A painting robot's turret has an opening in its top, through which a servo motor stands up. This part closes it.

- Datum: the cover's lower face, origin on the turret's axis, x toward the arm.
- Seat: a flat land with a gasket, 174 mm wide, from x = -135 to 51, its rear rounded at 135 radius. M6 threads at x = -66, -18 and 26, y = ±79, and at x = -116, y = ±52.
- The motor's end, 64 mm across, is centred at x = -65 and rises to z = 22.
- The robot's arm, 122 mm wide, leans back over the cover. At worst its underside passes z = 31 at x = -13 and z = 6 at x = 50, in a straight line.
- Purge air inside, up to 0.2 bar. Outside, paint mist and wiping with solvent.
- 300 a year.

The motor sets the height at the rear and the arm sets it at the front. The cover is 30 mm high with a 5.5 mm wall, which leaves 2 mm over the motor. From x = -13 its top slopes down to about 4 mm at the front edge, just under the arm's line.

At 300 a year a sand casting in A356 suits this shape. The sides have 1.5 degrees of draft and the upper edge behind the slope is rounded by 5 mm for wiping.

The eight screws sit in flutes that are open to the outside, so a straight key reaches them and no hole enters the purged room. Each flute is 14 mm wide with a 5 mm wall behind it. Its floor is cast 10 mm up and spot-faced to 8, so the heads sit square. Air at 0.2 bar on about 30,000 mm² lifts with 600 N, or 75 N a screw. The lower face is milled for the gasket, and the outside is painted.

The part in FreeCAD (millimetres):

```python
"""Turret cover."""

import FreeCAD as App
import Part
from FreeCAD import Vector
from math import atan2, cos, degrees, radians, sin, sqrt, tan

DRAFT = 1.5
COVER_WALL = 5.5
FLUTE_R = 7
LUG_R = 12
COVER_FLANGE = 8
SPOT_FACE = 2
TURRET_COVER_R, TURRET_COVER_HALF, TURRET_COVER_X, TURRET_COVER_H = 134, 86, 50, 30
CORNER_R = 10
SCREW_CLEARANCE, SCREW_HEAD = 6.6, 10  # M6

Z = Vector(0, 0, 1)


def polar(r, angle):
    return r * cos(radians(angle)), r * sin(radians(angle))


def around(r, *angles):
    """Screws near the rim of a round cover, as (x, y, direction)."""
    return tuple((*polar(r, a), a) for a in angles)


def slot(spot, r, floor, height):
    """A round-ended slot that runs outward from a screw at (x, y, direction) and widens upward from its floor."""
    x, y, way = spot

    def section(r, z):
        return Part.Wire([
            Part.makeCircle(r, Vector(24, 0, z), Z, -90, 90),
            Part.makeLine(Vector(24, r, z), Vector(0, r, z)),
            Part.makeCircle(r, Vector(0, 0, z), Z, 90, 270),
            Part.makeLine(Vector(0, -r, z), Vector(24, -r, z)),
        ])

    solid = Part.makeLoft([section(r, 0), section(r + height * tan(radians(DRAFT)), height)], True, True)
    place = App.Placement(Vector(x, y, floor), App.Rotation(Z, way))
    return solid.transformed(place.toMatrix())


TURRET_COVER_SCREWS = (*((x, s * (TURRET_COVER_HALF - 7), s * 90) for x in (-66, -18, 26) for s in (1, -1)),
                       *around(TURRET_COVER_R - 7, 156, 204))


def flutes(screws, height, r=FLUTE_R):
    """The open channels in which a cover's screws sit."""
    return [slot(spot, r, COVER_FLANGE + SPOT_FACE, height) for spot in screws]


def bulges(screws, height, r=LUG_R):
    """The walls behind the flutes."""
    return [slot(spot, r, 0, height) for spot in screws]


def passages(screws):
    """Clearance holes, with a counterbore for the heads."""
    holes = []
    for x, y, way in screws:
        holes.append(Part.makeCylinder(SCREW_CLEARANCE / 2, COVER_FLANGE + 2, Vector(x, y, -1)))
        holes.append(Part.makeCylinder((SCREW_HEAD + 1) / 2, SPOT_FACE, Vector(x, y, COVER_FLANGE)))
    return holes


def turret_cover_outline(inset=0, z=0):
    half = TURRET_COVER_HALF - inset
    front = TURRET_COVER_X - inset
    r = CORNER_R - inset
    # centres of the round corners
    cy = TURRET_COVER_HALF - CORNER_R
    front_x = TURRET_COVER_X - CORNER_R
    back_x = -sqrt((TURRET_COVER_R - CORNER_R) ** 2 - cy ** 2)
    a = degrees(atan2(cy, back_x))
    return Part.Wire([
        Part.makeLine(Vector(front, -cy, z), Vector(front, cy, z)),
        Part.makeCircle(r, Vector(front_x, cy, z), Z, 0, 90),
        Part.makeLine(Vector(front_x, half, z), Vector(back_x, half, z)),
        Part.makeCircle(r, Vector(back_x, cy, z), Z, 90, a),
        Part.makeCircle(TURRET_COVER_R - inset, Vector(0, 0, z), Z, a, 360 - a),
        Part.makeCircle(r, Vector(back_x, -cy, z), Z, 360 - a, 270),
        Part.makeLine(Vector(back_x, -half, z), Vector(front_x, -half, z)),
        Part.makeCircle(r, Vector(front_x, -cy, z), Z, 270, 360),
    ])


def drawn(inset, height, edge):
    """A drafted extrusion of the cover's outline, with its far edge rounded."""
    top = turret_cover_outline(inset + height * tan(radians(DRAFT)), height)
    solid = Part.makeLoft([turret_cover_outline(inset), top], True, True)
    return solid.makeFillet(edge, [e for e in solid.Edges if e.CenterOfMass.z > height - 0.01])


def slope(drop):
    corners = [(-30, 36 - drop), (-30, 50), (56, 50), (56, 2 - drop), (-28, 36 - drop)]
    points = [Vector(x, 100, z) for x, z in corners]
    return Part.Face(Part.makePolygon(points + points[:1])).extrude(Vector(0, -200, 0))


def turret_cover_shapes():
    """Its front is sloped, so that the lower arm can lean back over it."""
    body = drawn(0, TURRET_COVER_H, 5)
    body = body.cut(slope(0))
    body = body.cut(flutes(TURRET_COVER_SCREWS, TURRET_COVER_H))
    room = drawn(COVER_WALL, TURRET_COVER_H - COVER_WALL, 3)
    room = room.cut(slope(COVER_WALL + 0.5))
    room = room.cut(bulges(TURRET_COVER_SCREWS, TURRET_COVER_H))
    return body, max(room.Solids, key=lambda s: s.Volume), TURRET_COVER_SCREWS


def cover(body, room, screws):
    """A cast cover: its outside less its hollow, drilled and spot-faced."""
    return body.cut(room).cut(passages(screws))


result = cover(*turret_cover_shapes())
Part.show(result)
```
